Design the bracket that ties a boom to the steel crosspiece under it, on the deck frame of a survey boat.

The boom is an aluminium channel that opens downwards: 64 mm clear inside, 29 mm clear height. Each side has two 7 mm holes for M6 screws, 40 mm before and behind the bracket's middle and 13 mm above the boom's lower edge, which rests level with the crosspiece's top. Screws go in from outside; once the boom is down, no spanner reaches inside. Cables up to 7 mm thick run along inside the boom and must pass.

The crosspiece is 1.9 mm steel with 113 mm of flat along the boom. At one of the two places, a cable goes down through bracket and crosspiece at the middle, in a grommet for a 24 mm hole.

Load: 350 N up or down, in spray. The boom must come off for repair. Each boat has two; 120 a year.

Cables have to pass along the boom, so the bracket is a U that opens upwards, and they lie in it. It is folded from 1.9 mm steel, the crosspiece's thickness, and welded down before the frame is coated.

Outside it is 63.2 mm wide, which leaves 0.4 mm a side in the boom for paint. The sides rise 24 mm, 5 mm short of the boom's ceiling, with 11 mm above the screws' centres. At 106 mm long it stays on the crosspiece's flat and leaves 13 mm beyond each screw.

No spanner reaches inside, so the threads must be captive. Four 8.7 mm holes, 80 mm apart and 13 mm up, take pressed-in M6 clinch nuts. Shared by four, 350 N is 88 N a screw, about 5 MPa on the hole's edge. A 24 mm hole in the floor takes the grommet.

The model, in CadQuery:

```python
"""Saddle. Welded on a cross member; the boom goes over it."""

import cadquery as cq

STEEL_T = 1.9
RADIO_LEAD_D = 24
BOOM_W = 70
BOOM_T = 3
SADDLE_L, SADDLE_H, SADDLE_PITCH, SADDLE_BOLT_H = 106, 24, 80, 13
SADDLE_W = BOOM_W - 2 * BOOM_T - 0.8

CLINCH_HOLE = 8.7

inside = (
    cq.Workplane("XY", origin=(0, 0, STEEL_T))
    .box(SADDLE_W - 2 * STEEL_T, SADDLE_L, SADDLE_H, centered=(True, True, False))
    .edges("|Y and <Z")
    .fillet(STEEL_T)
)

result = (
    cq.Workplane("XY")
    .box(SADDLE_W, SADDLE_L, SADDLE_H, centered=(True, True, False))
    .edges("|Y and <Z")
    .fillet(2 * STEEL_T)
    .cut(inside)
    .copyWorkplane(cq.Workplane("YZ", origin=(SADDLE_W / 2, 0, SADDLE_BOLT_H)))
    .rarray(SADDLE_PITCH, 1, 2, 1)
    .hole(CLINCH_HOLE)
    .copyWorkplane(cq.Workplane("XY", origin=(0, 0, SADDLE_H)))
    .hole(RADIO_LEAD_D)
)
```
